A gear motor drives a spindle through one pair of spur gears, and you have the motor's side. The wheel on the spindle has 68 teeth, module 2.5, a 20 degree pressure angle and a 28 mm face; the axes are 130 mm apart.

The motor's reducer gives 70 N m, and about twice that for short peaks, in both directions. Its shaft is 25 mm with an 8 × 7 × 25 mm key that stands 3 mm out, and has a 35 mm shoulder behind. The shaft ends 27 mm in front of the shoulder with an M8 thread. For service the motor is pulled out backwards, gear and all, through a 104 mm hole. Grease lubrication, 12 machines a year.

The centre distance settles the teeth: 2 × 130 / 2.5 − 68 = 36. The tip diameter is then 95 mm, which passes the 104 mm hole with the motor.

At 70 N m the teeth carry 70 / 0.045 = 1.56 kN. Over the full 28 mm face that bends them with 1,560 / (28 × 2.5 × 0.38) = 59 MPa, and about twice that at the peaks. Strength is ample, so wear decides: 42CrMo4, turned, broached, hobbed and hardened, with the bore ground afterwards to run true.

The teeth are thinned for 0.2 mm of backlash in the pair, so that they do not bind when the centre distance strays a little.

The 25 mm bore has a keyway 8 mm wide and 3.3 mm deep, with 0.5 mm radii in its corners, and a lead-in at both ends. The face of 28 mm stands 1 mm past the shaft's end, so an end screw can clamp the gear against the shoulder.

The part in CadQuery (millimetres):

```python
"""Pinion."""

import math
import cadquery as cq

MODULE = 2.5
PINION_TEETH = 36
BACKLASH = 0.2
GEAR_W = 28
PINION_BORE = 25
PINION_KEYWAY = (8, 3.3)
KEYWAY_R = 0.5
LEAD_IN = 0.8


def seat(body, d):
    """A bore with its lead-in."""
    return (
        body.faces(">Z").workplane().hole(d)
        .edges("%CIRCLE").edges(cq.selectors.RadiusNthSelector(0)).chamfer(LEAD_IN)
    )


def flank_angle(teeth, module, radius, backlash):
    """Half the angle that a 20 degree involute tooth fills at the radius."""
    pitch, alpha = module * teeth / 2, math.radians(20)
    here = math.acos(min(pitch * math.cos(alpha) / radius, 1))
    return (math.pi * module / 2 - backlash) / (2 * pitch) + math.tan(alpha) - alpha - math.tan(here) + here


def spur_teeth(teeth):
    pitch = MODULE * teeth / 2
    root, tip = pitch - 1.25 * MODULE, pitch + MODULE
    radii = [root + (tip - root) * k / 4 for k in range(5)]
    polar = lambda r, a: (r * math.cos(a), r * math.sin(a))
    step = 2 * math.pi / teeth
    root_angle = flank_angle(teeth, MODULE, root, BACKLASH / 2)
    outline = cq.Workplane("XY").moveTo(*polar(root, -root_angle))
    for k in range(teeth):
        a = step * k
        rising, falling = [[polar(r, a + s * flank_angle(teeth, MODULE, r, BACKLASH / 2)) for r in radii] for s in (-1, 1)]
        outline = (
            outline.spline(rising[1:], includeCurrent=True)
            .threePointArc(polar(tip, a), falling[-1])
            .spline(falling[-2::-1], includeCurrent=True)
            .threePointArc(polar(root, a + step / 2), polar(root, a + step - root_angle))
        )
    return outline.close()


def keyed_bore(body, bore, width, depth):
    keyway = (
        cq.Workplane("XY")
        .box(bore / 2 + depth, width, GEAR_W, centered=(False, True, False))
        .edges("|Z").fillet(KEYWAY_R)
    )
    return seat(body, bore).cut(keyway)


result = keyed_bore(spur_teeth(PINION_TEETH).extrude(GEAR_W), PINION_BORE, *PINION_KEYWAY)
```
